The wound core of a linear motor needs a body that seals it, holds its wiring and leads its heat away. Datum: the core's middle, at the tooth tips' level; x across the travel, y along it.
- Core: 47 wide, 185 long, 42.1 high. Coils reach x = ±28.6.
- Six steel bosses, 9 across, at x = ±18 and y = −75, 0, 75, rise to 43.9, where a carriage plate is screwed onto them.
- A circuit board reaches x = −40, its top at 35.1; live pins stand through it to 36.2. Bolt ends reach x = 32.2.
- A 10 mm power cable leaves the front end at x = −33, height 15.
- The magnet track passes 0.5 below the tips; anything added between them costs force.
- The winding gives off 110 W, to go into the plate.
- Room: 110 wide, 210 long. Dust and oil mist; 1,500 V test.
- 2,000 a year.

Heat and sealing both want the air out from round the coils, so the body is thermoset resin, cast under vacuum onto the core. A screwed housing would trap air and insulate the winding.

The heat leaves upward. A land 50 wide meets the plate with 1.8 of resin over the core: 110 W x 0.0018 / (0.047 x 0.185) is about 23 K at 1 W/mK. The bosses come flush with it, so the screws squeeze no resin. Beside the land the body drops by 5.7 to its shoulders, which saves resin where the plate needs no contact. Beyond the core's ends the top steps down by 0.3 and stays clear of the plate.

The underside is flush with the tooth tips, since a skin there would widen the magnetic gap. The width of 84 leaves 1.7 outside the board and nearly 4 beside the cable; the other side matches it for symmetry. At 192 long, 3.5 covers each end. Half a degree of draft frees the sides from the mould. The ends are square, so the mould's end walls must draw off along y before the body is lifted out, the front one parted at the cable.

The model, in build123d:

```python
"""Forcer body."""

import math
from build123d import *

UP = (Align.CENTER, Align.CENTER, Align.MIN)
DOWN = (Align.CENTER, Align.CENTER, Align.MAX)
PITCH = {3: 0.5, 4: 0.7, 5: 0.8}  # metric coarse threads
RESIN_DRAFT = 0.5  # degrees, on the long sides; the ends have none
SKIN, LAND_SKIN = 1.3, 1.8  # how far the circuit board's cutout runs past its inner edge, into the core; resin over the core
POLE_PITCH = 16
BOX_H = 42
BOX_GAP = 2.4  # a sensor box, BOX_H high, hangs from the same carriage plate and clears the track by this
BOARD_T = 1.6
AIR_GAP = 0.5
FORCER_L, FORCER_W = 192, 84
FORCER_H = BOX_H + BOX_GAP - AIR_GAP
LAND_W, LAND_H, SHOULDER_R = 50, 5.7, 2.5
END_STEP = 0.3  # beyond the core the resin stays clear of the carriage plate
MOUNT_ROWS, MOUNT_PITCH = 36, 75
SEAT_D = 9  # round each thread a steel boss comes flush with the land, so that the screws clamp no resin
CORE_L = 185
CORE_H = FORCER_H - LAND_SKIN
CORE_W = 47  # the stack is bonded to this width within 0.3, with a sheet more or less if the coil of steel asks for it
SHEET_R = 0.3
TEETH, POLES_SPANNED = 9, 10
TOOTH_PITCH = POLES_SPANNED * POLE_PITCH / TEETH
TOOTH_W, SLOT_DEPTH, END_SLOT = 8, 29.5, 5
TIP_LIFT, TIP_RISE, TIP_RUN, TIP_R = 1.5, 3.5, 6.5, 16  # curved end teeth against cogging
TIE_M = 4
TIE_L = 55
TIE_Y = 86.5
TIE_Z = 32
TOOTH_Y = [(k - (TEETH - 1) / 2) * TOOTH_PITCH for k in range(TEETH)]
EARTH_M = 4
EARTH_Y = TIE_Y
EARTH_Z = 23
END_TOOTH = TOOTH_Y[-1] + TOOTH_W / 2 + END_SLOT
BAR_Y = [-MOUNT_PITCH, 0, MOUNT_PITCH]
MOUNTS = [(side * MOUNT_ROWS / 2, y) for y in BAR_Y for side in (-1, 1)]
SLOT_EDGES = [-END_TOOTH, *(y + side * TOOTH_W / 2 for y in TOOTH_Y for side in (-1, 1)), END_TOOTH]
SLOTS = list(zip(SLOT_EDGES[::2], SLOT_EDGES[1::2]))
BOBBIN_H = 27.3
GATE_SCAR_W, GATE_SCAR_H = 3, 0.2  # on the lower flange's rim
TUBE_L, TUBE_W, TUBE_R = 50.6, 10.4, 1
FLANGE_ROOT = 1.2
LAYERS = 4
WIRE_D = 0.8
WIRE_BUILD, WRAP_T = LAYERS * WIRE_D, 0.1  # layer on layer, without nesting; tape holds the last one
COIL_BUILD = WIRE_BUILD + WRAP_T
COIL_L, COIL_W, COIL_R = TUBE_L + 2 * COIL_BUILD, TUBE_W + 2 * COIL_BUILD, TUBE_R + COIL_BUILD
LINER_T = 0.18
LINER_L = 53
BOBBIN_Z = SLOT_DEPTH - LINER_T - BOBBIN_H
BLOCK_W = 9.6
BLOCK_H = 2.6
LEDGE_H = 4.2  # the inner wall of the terminal block on each coil's bobbin; it screens the wire's ends from the yoke, and carries the circuit board
TERMINAL_D = 1.2
TERMINAL_L = 7
TERMINAL_DEPTH = 2.7
TERMINAL_X, TERMINAL_SPAN = -27.1, 6
TERMINALS = [(TERMINAL_X, y + side * TERMINAL_SPAN / 2) for y in TOOTH_Y for side in (-1, 1)]  # start and finish of each coil
TERMINAL_Z = BOBBIN_Z + BOBBIN_H + BLOCK_H - TERMINAL_DEPTH
LINKS_X = -32
LINKS_W = 16
LINKS_L = 156
LINKS_Z = BOBBIN_Z + BOBBIN_H + LEDGE_H
POWER_D, POWER_X, POWER_Z, POWER_STUB = 10, -33, 15, 150
POWER_POTTED = 12
POWER_END = -FORCER_L / 2 + POWER_POTTED
FERRULE_AF, FERRULE_BORE, FERRULE_L, FERRULE_BACK = 11.6, 9.4, 7, 1.5  # crimped onto jacket and screen, it anchors them in the resin
FEEDS = [(POWER_X, y) for _, y in TERMINALS[::6]]  # where U, V and W enter the winding board
POWER_CORE_D, THERMAL_D = 2, 1  # 1 mm2 and 0.14 mm2
POWER_RING = 2.9  # the power cores' circle in the jacket
LEAD_BEND, LEAD_STRAIGHT, LEAD_JOG = 3.5, 4, 14  # bend radius in diameters; straight run out of the jacket; run of a change of lane
SWITCH_T, SWITCH_L, SWITCH_W, SWITCH_LEADS = 4, 15, 7, 2.4
RETURN_Z, EARTH_LANE_Z = 8.5, 4.8  # where the switches' return and the earth core lie beside the coils
LUG_D, LUG_HOLE, LUG_T, LUG_NECK, LUG_BARREL, LUG_BARREL_L = 8, 4.3, 1, 6.2, 3.6, 4.8
SWITCHES = [(-(COIL_L + SWITCH_T) / 2, y, POWER_Z + SWITCH_LEADS / 2) for y in TOOTH_Y[1::3]]  # on the middle coil of each phase
CAP_HEAD = {3: (5.5, 3, 2.5), 4: (7, 4, 3)}  # ISO 4762: head diameter, height, key
NUT_AF, NUT_H = 7, 3.2  # ISO 4032 M4


def slope(degrees):
    return math.tan(math.radians(degrees))


def comb():
    """The core's outline: yoke, nine straight teeth and two curved end teeth. X is the travel, Y is up."""
    with BuildSketch() as outline:
        Rectangle(CORE_L, CORE_H, align=(Align.CENTER, Align.MIN))
        for left, right in SLOTS:
            with Locations((left, 0)):
                Rectangle(right - left, SLOT_DEPTH, align=(Align.MIN, Align.MIN), mode=Mode.SUBTRACT)
        for side in (-1, 1):
            root, knee, end = side * END_TOOTH, side * (CORE_L / 2 - TIP_RUN), side * CORE_L / 2
            Polygon(*[(root, 0), (end, 0), (end, TIP_LIFT + TIP_RISE), (knee, TIP_LIFT), (root, TIP_LIFT)][::side], align=None, mode=Mode.SUBTRACT)
        fillet([v for v in outline.vertices() if math.isclose(abs(v.X), CORE_L / 2 - TIP_RUN)], TIP_R)
        fillet([v for v in outline.vertices() if math.isclose(v.Y, SLOT_DEPTH)], SHEET_R)
    return outline.sketch


def make_power_cable():
    with BuildPart() as cable:
        with BuildSketch(Plane.XZ):
            Circle(POWER_D / 2)
        extrude(amount=POWER_STUB + POWER_POTTED)
    return cable.part


def make_cable_ferrule():
    with BuildPart() as ferrule:
        with BuildSketch(Plane.XZ.offset(FERRULE_BACK)):
            RegularPolygon(FERRULE_AF / 2, 6, major_radius=False, rotation=30)
            Circle(FERRULE_BORE / 2, mode=Mode.SUBTRACT)
        extrude(amount=FERRULE_L)
    return ferrule.part


def make_thermal_switch():
    with BuildPart() as switch:
        with BuildSketch(Plane.XZ):
            RectangleRounded(SWITCH_T, SWITCH_W, SWITCH_T / 4)
        extrude(amount=SWITCH_L / 2, both=True)
    return switch.part


def make_earth_lug():
    with BuildPart() as lug:
        with BuildSketch():
            Circle(LUG_D / 2)
            Rectangle(LUG_NECK + LUG_BARREL_L, LUG_BARREL, align=(Align.MIN, Align.CENTER))
            Circle(LUG_HOLE / 2, mode=Mode.SUBTRACT)
        extrude(amount=LUG_T)
        with BuildSketch(Plane.YZ.offset(LUG_NECK)):
            with Locations((0, LUG_BARREL / 2)):
                RectangleRounded(LUG_BARREL, LUG_BARREL, LUG_T)
                Circle(POWER_CORE_D / 2, mode=Mode.SUBTRACT)
        extrude(amount=LUG_BARREL_L)
    return lug.part


BOBBIN_AT = [Location((0, y, BOBBIN_Z)) for y in TOOTH_Y]
TERMINAL_AT = [Location((x, y, TERMINAL_Z)) for x, y in TERMINALS]
TIE_AT = [Location((-CORE_W / 2, y, TIE_Z), (0, -90, 0)) for y in (-TIE_Y, TIE_Y)]
NUT_AT = [Location((CORE_W / 2, y, TIE_Z), (0, 90, 0)) for y in (-TIE_Y, TIE_Y)]
LUG_AT = Location(Plane((-CORE_W / 2, EARTH_Y, EARTH_Z), x_dir=(0, 0, -1), z_dir=(-1, 0, 0)))
EARTH_AT = LUG_AT * Location((0, 0, LUG_T))
POWER_AT = Location((POWER_X, POWER_END, POWER_Z))


def lead(d, finish, *points):
    """Diameter, finish and path of a wire."""
    with BuildLine() as path:
        if len(points) > 2:
            FilletPolyline(*points, radius=LEAD_BEND * d)
        else:
            Line(*points)
    return d, finish, path.wire()


def power_cores():
    """The power cable's cores inside the forcer."""
    def from_jacket(angle):
        return POWER_X + POWER_RING * math.cos(math.radians(angle)), POWER_END, POWER_Z + POWER_RING * math.sin(math.radians(angle))

    # U, V and W, up through the winding board
    cores = []
    for (x, y), angle, colour in zip(FEEDS, (90, 150, 210), ("brown", "black", "grey")):
        lane, _, z = from_jacket(angle)
        jog = [] if math.isclose(lane, x) else [(lane, y - LEAD_JOG, z)]
        cores.append(lead(POWER_CORE_D, colour + " plastic", from_jacket(angle), *jog, (x, y, z), (x, y, LINKS_Z + BOARD_T)))
    # Earth, under the switches to the lug
    x, y, z = from_jacket(270)
    barrel, bend = -(CORE_W + LUG_BARREL) / 2, y + LEAD_STRAIGHT
    cores.append(lead(POWER_CORE_D, "#9acd32 plastic", (x, y, z), (x, bend, z), (x, bend + LEAD_JOG, EARTH_LANE_Z), (x, EARTH_Y - LEAD_JOG, EARTH_LANE_Z),
                      (barrel, EARTH_Y, EARTH_LANE_Z), (barrel, EARTH_Y, EARTH_Z - LUG_NECK)))
    # The white pair, through the three thermal switches in series and back; it is soldered to their tags and sleeved
    x, last, z = SWITCHES[-1]
    tags = [POWER_END, *(y + side * SWITCH_L / 2 for _, y, _ in SWITCHES for side in (-1, 1))]
    cores += [lead(THERMAL_D, "white plastic", (x, a, z), (x, b, z)) for a, b in zip(tags[::2], tags[1::2])]
    turn = last + SWITCH_L / 2 + LEAD_STRAIGHT
    cores.append(lead(THERMAL_D, "white plastic", (x, tags[-1], z), (x, turn, z), (x, turn, RETURN_Z), (x, bend + LEAD_JOG, RETURN_Z), (x, bend, z - SWITCH_LEADS), (x, POWER_END, z - SWITCH_LEADS)))
    return cores


def wound_core():
    """All that stands in the forcer's mould, as the resin meets it."""
    outline, cores, cable, ferrule, switch, lug = comb(), power_cores(), make_power_cable(), make_cable_ferrule(), make_thermal_switch(), make_earth_lug()
    head_d, head_h, _ = CAP_HEAD[TIE_M]
    with BuildPart() as core:
        with BuildSketch(Plane.YZ):
            add(outline)
        extrude(amount=CORE_W / 2, both=True)
        with Locations([(x, y, FORCER_H) for x, y in MOUNTS]):
            Cylinder(SEAT_D / 2, LAND_SKIN, align=DOWN)
        with BuildSketch(*BOBBIN_AT):
            RectangleRounded(COIL_L, COIL_W, COIL_R)
        extrude(amount=BOBBIN_H)
        # Under vacuum the resin also fills the winding and the slits round liners, bars and terminals; that isn't drawn
        with Locations((0, 0, SLOT_DEPTH)):
            Box(LINER_L, 2 * END_TOOTH, BOBBIN_H + 2 * LINER_T, align=DOWN)
        with Locations([(-CORE_W / 2, y, LINKS_Z) for y in TOOTH_Y]):
            Box((COIL_L - CORE_W) / 2, BLOCK_W, LEDGE_H, align=(Align.MAX, Align.CENTER, Align.MAX))
        with Locations((LINKS_X - LINKS_W / 2, 0, LINKS_Z)):
            Box(LINKS_W + SKIN, LINKS_L, BOARD_T, align=(Align.MIN, Align.CENTER, Align.MIN))
        with Locations(*TERMINAL_AT):
            Cylinder(TERMINAL_D / 2, TERMINAL_L, align=UP)
        with Locations([(COIL_L / 2, y, BOBBIN_Z) for y in TOOTH_Y]):
            Box(2 * GATE_SCAR_H, GATE_SCAR_W + GATE_SCAR_H, FLANGE_ROOT, align=UP)
        with Locations(*TIE_AT):
            Cylinder(head_d / 2, head_h, align=UP)
            Cylinder(TIE_M / 2, TIE_L + PITCH[TIE_M], align=DOWN)  # a bolt at the long end of its tolerance
        with BuildSketch(*NUT_AT):
            RegularPolygon(NUT_AF / 2, 6, major_radius=False)
        extrude(amount=NUT_H)
        add([POWER_AT * cable, POWER_AT * ferrule, LUG_AT * lug, *(Location(place) * switch for place in SWITCHES)])
        with Locations(*SWITCHES):  # their bed of glue
            Box(SWITCH_T + WIRE_BUILD, SWITCH_L, SWITCH_W, align=(Align.MIN, Align.CENTER, Align.CENTER))
        with Locations(LUG_AT):
            Cylinder(LUG_D / 2, LUG_T, align=UP)
        with Locations(EARTH_AT):
            Cylinder(CAP_HEAD[EARTH_M][0] / 2, CAP_HEAD[EARTH_M][1], align=UP)
        for d, _, path in cores:
            with BuildSketch(Plane(path @ 0, z_dir=path % 0)):
                Circle(d / 2)
            sweep(path=path)
    return core.part


def forcer_form():
    shoulder = FORCER_H - LAND_H
    side, land = FORCER_W / 2 - shoulder * slope(RESIN_DRAFT), LAND_W / 2 - LAND_H * slope(RESIN_DRAFT)
    with BuildPart() as form:
        with BuildSketch(Plane.XZ) as section:
            Polygon((0, 0), (FORCER_W / 2, 0), (side, shoulder), (LAND_W / 2, shoulder), (land, FORCER_H), (0, FORCER_H), align=None)
            fillet([v for v in section.vertices() if math.isclose(v.X, side)], SHOULDER_R)
            mirror(about=Plane.YZ)
        extrude(amount=FORCER_L / 2, both=True)
        with BuildSketch(Plane.XY.offset(FORCER_H)):
            Rectangle(FORCER_W, FORCER_L)
            Rectangle(FORCER_W, CORE_L, mode=Mode.SUBTRACT)
        extrude(amount=-END_STEP, mode=Mode.SUBTRACT)
    return form.part


form, core = forcer_form(), wound_core()
with BuildPart() as body:
    add(form)
    add(core, mode=Mode.SUBTRACT)

result = body.part
```
